Design the floor of a robot's chest: it sits on the waist drive and carries both shoulders. Coordinates are from the plate's centre, x ahead, y left.

- Waist drive, below, axis at (0, 78): hub 85.86 mm across and 11 mm high above its face, eight M5 threads 7.5 mm deep on a 95 mm circle, and midway between two of them a 4 mm dowel at (0, 28).
- Two shoulder frames stand on top at y = 78 and -78, each with M4 threads, 12 mm deep, at x = 51 and -51.
- Controllers on top: M4 at (37, 15) and (-37, -59).
- Lower cover, from below: M4 at (30, -105), (-30, -105), (50, 10) and (-50, 10).

The drive turns the chest with up to 300 N m, and loaded arms tilt it with about 60. The cover's inside is 118 x 274 mm with 27 mm corners. Indoors, five a year.

With the drive off to one side, the plate is a cantilever under the far shoulder, so I want a solid one: 10 mm of 6061, milled, 114 x 267 mm. That leaves 2 mm to the cover in depth and 3.5 mm in width. Corners of 40 mm stay well inside the cover's.

An 86 mm bore centres it on the drive's hub, and a reamed hole takes the dowel. At 300 N m each of the eight screws has to pass 300 / (8 x 0.0475) = 790 N by friction, which at 0.15 wants 5.3 kN of preload: high-strength M5, tightened by torque. Their heads are sunk 1 mm, so that a 16 mm screw fills 7 of the 7.5 mm of thread.

The shoulder frames are screwed from below, with M4 heads sunk 4.5 mm to lie under the face. These four screws stand 93 mm from the plate's centre and pass the turning on to the arms: 300 / (4 x 0.093) = 810 N each, which at 0.15 wants 5.4 kN of preload. An M4 of class 8.8 gives only about 4 kN, so they have to be class 12.9, tightened by torque. Controllers and cover get M4 threads right through the plate, so neither needs a nut.

The model, in build123d:

```python
"""Chest plate. z = 0 lies on the line through the shoulders, 120 above the plate's underside."""

import math
from typing import NamedTuple
from build123d import *

PILOT_D, BOLT_R, BOLTS, DOWEL_R, DOWEL_D = 86, 47.5, 8, 50, 4
SHOULDER_H = 120
WAIST_Y = 78
CHEST_PLATE_T = 10
CHEST_PLATE_W = 114
CHEST_PLATE_L = 267
UPRIGHT_FOOT_X = 51
TUB_SCREWS = [(30, -105), (-30, -105), (50, 10), (-50, 10)]
CONTROLLER_Y = -22
CONTROLLER_W = 86
METRIC = {2.5: (0.45, 2.9, 4.5, 5, 2), 3: (0.5, 3.4, 5.5, 6.2, 2.5), 4: (0.7, 4.5, 7, 8, 3), 5: (0.8, 5.5, 8.5, 9.5, 4), 6: (1, 6.6, 10, 11, 5)}


class Holes(NamedTuple):
    """Like holes. Each place is a mouth, with its z pointing out of the material."""
    places: list
    d: float
    depth: float
    kind: str = "plain"  # plain, tapped or reamed
    blind: bool = False
    bore: tuple = ()  # counterbore: diameter, depth
    sink: float = 0  # diameter of a 90 degree countersink

    @property
    def drill(self):
        return round(self.d - METRIC[self.d][0], 2) if self.kind == "tapped" else round(self.d - 0.2, 1) if self.kind == "reamed" else self.d

    @property
    def drill_depth(self):
        return self.depth + (0 if not self.blind else round(3 * METRIC[self.d][0], 1) if self.kind == "tapped" else 1 if self.kind == "reamed" else 0)


def clear(places, m, depth, sunk=0):
    """Clearance holes for screws of size m, counterbored so deep."""
    return Holes(places, METRIC[m][1], depth, bore=(METRIC[m][3], sunk) if sunk else ())


def tapped(places, m, depth, blind=False):
    return Holes(places, m, depth, "tapped", blind)


def spin(angle):
    return Rot(0, 0, angle)


FLIP = Rot(180, 0, 0)


def circle_of(r, count, z=0, start=0, below=False):
    """Places on a bolt circle, looking up or down."""
    return [spin(start + 360 * k / count) * Pos(r, 0, z) * (FLIP if below else Location()) for k in range(count)]


def spots(points, z=0, below=False):
    return [Pos(x, y, z) * (FLIP if below else Location()) for x, y in points]


def corners(x, y, at=(0, 0)):
    return [(at[0] + i * x, at[1] + j * y) for i, j in ((1, 1), (-1, 1), (-1, -1), (1, -1))]


def moved(place, places):
    return [place * p for p in places]


def chamfered(profile):
    """The points of a profile of (r, z) and (r, z, chamfer)."""
    out = []
    for before, p, after in zip([profile[-1], *profile], profile, [*profile[1:], profile[0]]):
        ways = [Vector(q[0] - p[0], q[1] - p[1]).normalized() * p[2] for q in (before, after)] if len(p) > 2 else [Vector()]
        out += [(round(p[0] + w.X, 4), round(p[1] + w.Y, 4)) for w in ways]
    return out


def half_section(profile):
    return Face(Wire.make_polygon([(r, 0, z) for r, z in chamfered(profile)]))


def drill(*patterns):
    for h in patterns:
        r, tip = h.d / 2, h.drill / 2 / math.tan(math.radians(59))
        mouth = [(h.bore[0] / 2, 0), (h.bore[0] / 2, -h.bore[1]), (r, -h.bore[1])] if h.bore else [(h.sink / 2 + 0.15, 6), (h.sink / 2 + 0.15, 0.15), (r, r - h.sink / 2)] if h.sink else [(r, 0)]
        core = [(h.drill / 2, -h.depth), (h.drill / 2, -h.drill_depth)] if h.drill_depth > h.depth else []
        tool = Solid.revolve(half_section([(0, mouth[0][1]), *mouth, (r, -h.depth), *core, (0, -h.drill_depth - tip * h.blind)]), 360, Axis.Z)
        add([place * tool for place in h.places], mode=Mode.SUBTRACT)


def bolts(z, below=False):
    return circle_of(BOLT_R, BOLTS, z, 180 / BOLTS, below)


CHEST_PLATE_Z = (-SHOULDER_H, CHEST_PLATE_T - SHOULDER_H)
WAIST_FLANGE = Pos(0, WAIST_Y, CHEST_PLATE_Z[0]) * spin(-90)
CONTROLLER_SCREWS = [(s * (CONTROLLER_W / 2 - 6), s * (CONTROLLER_W / 2 - 6)) for s in (1, -1)]
UPRIGHT_FEET, FOOT_SUNK, WAIST_SUNK = corners(UPRIGHT_FOOT_X, WAIST_Y), 4.5, 1
CHEST_PLATE_HOLES = [
    clear(moved(WAIST_FLANGE, bolts(CHEST_PLATE_T)), 5, CHEST_PLATE_T, WAIST_SUNK), Holes(moved(WAIST_FLANGE, circle_of(DOWEL_R, 1, CHEST_PLATE_T)), DOWEL_D + 0.03, CHEST_PLATE_T, "reamed"),
    tapped(spots(TUB_SCREWS + [(x, y + CONTROLLER_Y) for x, y in CONTROLLER_SCREWS], CHEST_PLATE_Z[1]), 4, CHEST_PLATE_T), clear(spots(UPRIGHT_FEET, CHEST_PLATE_Z[0], True), 4, CHEST_PLATE_T, FOOT_SUNK)]

with BuildPart() as plate:
    with BuildSketch(Plane.XY.offset(CHEST_PLATE_Z[0])):
        RectangleRounded(CHEST_PLATE_W, CHEST_PLATE_L, 40)
        with Locations((0, WAIST_Y)):
            Circle(PILOT_D / 2, mode=Mode.SUBTRACT)
    extrude(amount=CHEST_PLATE_T)
    drill(*CHEST_PLATE_HOLES)

result = plate.part
```
